This part is the floor of a mains-powered bench instrument of up to 5.5 kg. Places are x/y in mm from the middle of its underside, y rearward, z up.

- Front frame: rear edge at y -154.1, with a 1.8 high rebate for the floor's edge.
- Two upright panels, 316.8 wide at the floor, stand on it, with outer faces at y -149.8 and 153.9. Their bottom flanges have M3 threads at x -110, 0, 110 and y -138.8, 142.9; their side flanges start at z 27.5.
- Cover: inside faces at x ±159; M3 screws at y ±110, z 13.
- M4 screws: feet ±135/±120; transformer -111/70, -49/70; wire holders -141.5/70, -35/87, 56/0, 56/-70, -50/-89, -119/-55, -119/-5.
- Power board: M3 screws at -10/40, 90/40, -10/100, 90/100.
- Earth wire: M4 at -70/115.
- Every screw tightens from one side.
- Mass 0.9 to 1.1 kg; 500 a year, no special tools.

The floor has to join two panels and a cover and carry the transformer, without special tools. I use DC01 steel, laser cut, bent and powder coated. At 1.2 mm it comes to 0.108 m² × 1.2 mm × 7850 kg/m³ = 1.0 kg. Steel of 1.5 mm would give 1.3 kg and aluminium of 1.2 mm only 0.35 kg, both outside the limits.

Two side walls take the cover's screws. Their outer faces are 317.2 mm apart, which leaves 0.4 mm a side for paint and bending scatter. At 22 mm high they end 5.5 mm below the panels' side flanges. They are 280 mm long on a 307.8 mm floor, because full-length walls would run into the upright panels.

An M4 thread cut in this sheet would have under two turns. So 13 holes of 5.4 mm take clinch nuts, and holes of 4.2 mm take the M3 nuts and the board's standoffs. The earth stud's place is masked, since powder insulates.

The model, in CadQuery:

```python
"""Base."""

import math

import cadquery as cq

WIDTH = 320
DEPTH = 320
COVER_T, CHASSIS_T, PANEL_T = 1, 1.2, 1.5
COVER_PLAY = 0.4  # a side, for the powder coat and the bends' scatter
CHASSIS_W = WIDTH - 2 * (COVER_T + COVER_PLAY)
PLAY = 0.2
M3_CLEAR = 3.4
CLINCH_HOLE = {3: 4.2, 4: 5.4}  # self-clinching nuts and standoffs
PANEL_Y = 4
SEAM_Y = 12
PANEL_BACK = PANEL_Y + PANEL_T
SOCKET_POST = 12
SUB_BACK = PANEL_BACK + SOCKET_POST
SUB_Y = SUB_BACK - CHASSIS_T
LOW_ROW = -48
LEFT_COLUMN = -59.5
BUTTON_PITCH = 35.5
BUTTONS = [(LEFT_COLUMN - n * BUTTON_PITCH, LOW_ROW) for n in (2, 1, 0)]  # power, decimal place, gate time
RELIEF = 1.5
SCREW_IN = 11
BASE_L, BASE_SIDE, BASE_SIDE_L = DEPTH - SEAM_Y - PLAY, 22, 280
BASE_Y = DEPTH - BASE_L / 2
FLOOR_SCREW_X = (-110, 0, 110)
BULKHEAD_SCREW_Y = (SUB_Y + SCREW_IN, DEPTH - SCREW_IN)
LOW_SCREW = 13
LOW_SCREW_Y = (-110, 110)
FOOT_GRID = (270, 240, 2, 2)
TRANSFORMER, TRANSFORMER_SCREWS = (-80, 70), 62
BASE_EARTH = (-70, 115)
STUD_D = 4
P_CLIP_NYLON_HX = 11.5  # from the cable's axis to the screw
HOLD_REACH = 11
MAINS_X = BUTTONS[0][0]
SUPPLY_X = 45
CABLE_CLIPS = [(MAINS_X + P_CLIP_NYLON_HX, y) for y in (-55, -5)]
BASE_MOUNTS = [
    (x + HOLD_REACH * math.cos(math.radians(turn)), y + HOLD_REACH * math.sin(math.radians(turn)))
    for x, y, turn in (
        (MAINS_X, 70, 180), (-35, 98, 270), (SUPPLY_X, 0, 0), (SUPPLY_X, -70, 0), (-50, -100, 90))]  # mains; secondary; three for the supplies
BOARD_EDGE = 5
POWER = (40, 70)
POWER_SIZE = (110, 70)


def pair(place, span):
    return [(place[0] + side * span / 2, place[1]) for side in (-1, 1)]


def corners(place, size):
    """A board's screws."""
    dx, dy = size[0] / 2 - BOARD_EDGE, size[1] / 2 - BOARD_EDGE
    return [(place[0] + i * dx, place[1] + j * dy) for i in (-1, 1) for j in (-1, 1)]


def flange(reach, width, height, t):
    """A square bend and its leg on a sheet that lies on z = 0; reach and height are outside sizes."""
    inner = t
    outer = inner + t
    start = reach - outer
    s = math.sqrt(0.5)
    return (
        cq.Workplane("XZ")
        .moveTo(start, 0)
        .threePointArc((start + outer * s, outer - outer * s), (reach, outer))
        .lineTo(reach, height)
        .lineTo(reach - t, height)
        .lineTo(reach - t, outer)
        .threePointArc((start + inner * s, outer - inner * s), (start, t))
        .close()
        .extrude(width / 2, both=True)
    )


t = CHASSIS_T
bend_x = CHASSIS_W / 2 - 2 * t

base = (
    cq.Workplane("XY")
    .rect(CHASSIS_W - 2 * PLAY, BASE_L)
    .extrude(t)
    .edges("|Z")
    .fillet(2)
    .pushPoints(pair((0, 0), 2 * bend_x + BASE_SIDE))
    .rect(BASE_SIDE, BASE_SIDE_L + 2 * RELIEF)
    .cutBlind(t)
    .rarray(2 * bend_x, BASE_SIDE_L + RELIEF, 2, 2)
    .slot2D(2 * RELIEF, RELIEF)
    .cutBlind(t)
    .pushPoints([(x, y - BASE_Y) for x in FLOOR_SCREW_X for y in BULKHEAD_SCREW_Y])
    .circle(M3_CLEAR / 2)
    .cutBlind(t)
    .pushPoints(corners(POWER, POWER_SIZE))
    .circle(CLINCH_HOLE[3] / 2)
    .cutBlind(t)
    .rarray(*FOOT_GRID)
    .circle(CLINCH_HOLE[4] / 2)
    .cutBlind(t)
    .pushPoints(pair(TRANSFORMER, TRANSFORMER_SCREWS) + BASE_MOUNTS + CABLE_CLIPS)
    .circle(CLINCH_HOLE[4] / 2)
    .cutBlind(t)
    .pushPoints([BASE_EARTH])
    .circle(STUD_D / 2)
    .cutBlind(t)
)

side = flange(CHASSIS_W / 2, BASE_SIDE_L, BASE_SIDE, t)
base = base.union(side).union(side.rotate((0, 0, 0), (0, 0, 1), 180))

low_screws = (
    cq.Workplane("YZ")
    .pushPoints([(y, LOW_SCREW) for y in LOW_SCREW_Y])
    .circle(CLINCH_HOLE[3] / 2)
    .extrude(WIDTH, both=True)
)

result = base.cut(low_screws)
```
